The output member of an actuator slides 150 mm, plus 5 mm at each end, through a dry bronze bush of 32 mm bore and a wiper, in paper dust. At its rear it joins a nut carrier with an M30 x 1.5 thread 11.5 mm deep, which ends at a seat face 3 mm down a 32 mm bore; that face is the datum. The front end lies 210 mm ahead of it and takes an M14 machine stud. A ball screw reaches into the rod from behind. Its 23.8 mm guide bush comes to 169 mm from the datum and a smaller screw head to 175 mm, or 3 mm more when the end stop is squeezed. Thrust is 3 kN, push and pull, without side load. 400 are needed a year.

The screw has to run inside, so the rod is a tube for most of its length. A 24 mm reamed bore fits the guide bush, and 31.9 mm outside leaves nearly 4 mm of wall. The bore is blind, and so is the M14 hole, so neither dirt nor a long stud reaches the screw. With the flat floor drawn for the M14 hole's 12 mm core, about 5 mm of solid metal is left between the two; a drill's 118° point takes 3.6 mm of that and leaves 1.3 mm, which still closes the rod. The M14 thread is 18 mm deep.

The weakest section is the 27.8 mm relief behind the rear thread: 155 mm², or 19 MPa at 3 kN. The relief lets the shoulder seat squarely on the carrier.

C45 is turned, ground and hard chromed, because the surface runs dry in the bush and under a wiper in dust. It is ground 0.1 mm under the bush's nominal bore for running play, of which the chrome takes 0.03 mm. A 2.5 mm radius on the front edge keeps it from cutting the wiper during assembly.

The model, in OpenSCAD:

```openscad
// Rod. z = 0 is its rear end, 11 mm behind the datum, and z points forward; the shoulder at z = 11 meets the carrier's seat face.

$fn = 96;
eps = 0.01;

SPARE = 5;
EDGE = 0.5;
CAP_T = 14;
BARREL_L = 222;
ROD_OUT = 22;
PITCH = 2;
ROD_SIZE = 32;
ROD_PLAY = 0.1;  // the chrome takes 0.03 of the play
ROD_NOSE_R = 2.5;
ROD_D = ROD_SIZE - ROD_PLAY;
TIP_THREAD = 14;  // M14 for a rod end, ISO 12240-4
TIP_SINK_D = 14.6;
TIP_TAP = 18;  // the hole is blind, so that neither dirt nor a long stud reaches the screw
TIP_L = 36;
ROD_BORE = 24;
ROD_THREAD = 30;
ROD_STUB = 11;
ROD_RELIEF_D = 27.8;
ROD_RELIEF = 2.5;
CARRIER_REAR = 12;
CARRIER_PILOT = 44;
BUMPER_T = 8;
HOUSING_SPIGOT = 3;
BARREL_END = CAP_T + BARREL_L;
CARRIER_Y = BARREL_END - HOUSING_SPIGOT - SPARE + CARRIER_REAR - BUMPER_T;
ROD_Y = CARRIER_Y - CARRIER_PILOT + ROD_STUB;
ROD_L = ROD_Y + ROD_OUT;

// Cuts down from z = 0, with an optional 45 degree lead-in.
module drill(d, depth, lead = 0) {
    translate([0, 0, -depth])
        cylinder(d = d, h = depth + eps);
    if (lead > 0)
        translate([0, 0, -lead])
            cylinder(r1 = d / 2, r2 = d / 2 + lead + eps, h = lead + eps);
}

function core_depth(depth) = depth + 3 * PITCH;

module tap(size, depth, lead = 0) {
    drill(size - PITCH, core_depth(depth));
    drill(size, depth, lead);
}

// A round piece's section from its outside and its bore, each as [diameter, z] with z rising.
module half_section(outside, inside) {
    polygon([
        for (p = outside) [p[0] / 2, p[1]],
        for (i = [len(inside) - 1 : -1 : 0]) [inside[i][0] / 2, inside[i][1]]
    ]);
}

ROD_DRILL_D = ROD_BORE - 0.5;
ROD_REAMED = ROD_L - TIP_L - 1;
DRILL_POINT = 0.5 / tan(59);

neck = ROD_STUB - ROD_RELIEF;

// The rounded outer edge of the front end.
nose = [
    for (i = [0 : 24])
        let (a = i * 90 / 24)
        [ROD_D - 2 * ROD_NOSE_R * (1 - cos(a)), ROD_L - ROD_NOSE_R * (1 - sin(a))]
];

module rod() {
    difference() {
        rotate_extrude()
            half_section(
                [
                    [ROD_THREAD - 2, 0],
                    [ROD_THREAD, 1],
                    [ROD_THREAD, neck],
                    [ROD_RELIEF_D, neck],
                    [ROD_RELIEF_D, ROD_STUB],
                    [ROD_D - 0.6, ROD_STUB],
                    [ROD_D, ROD_STUB + 0.3],
                    each nose
                ],
                [
                    [ROD_BORE + 2 * EDGE, 0],
                    [ROD_BORE, EDGE],
                    [ROD_BORE, ROD_REAMED],
                    [ROD_DRILL_D, ROD_REAMED],
                    [ROD_DRILL_D, ROD_L - TIP_L],
                    [0, ROD_L - TIP_L + DRILL_POINT * ROD_DRILL_D],
                    [0, ROD_L]
                ]
            );
        translate([0, 0, ROD_L])
            tap(TIP_THREAD, TIP_TAP, (TIP_SINK_D - TIP_THREAD) / 2);
    }
}

rod();
```
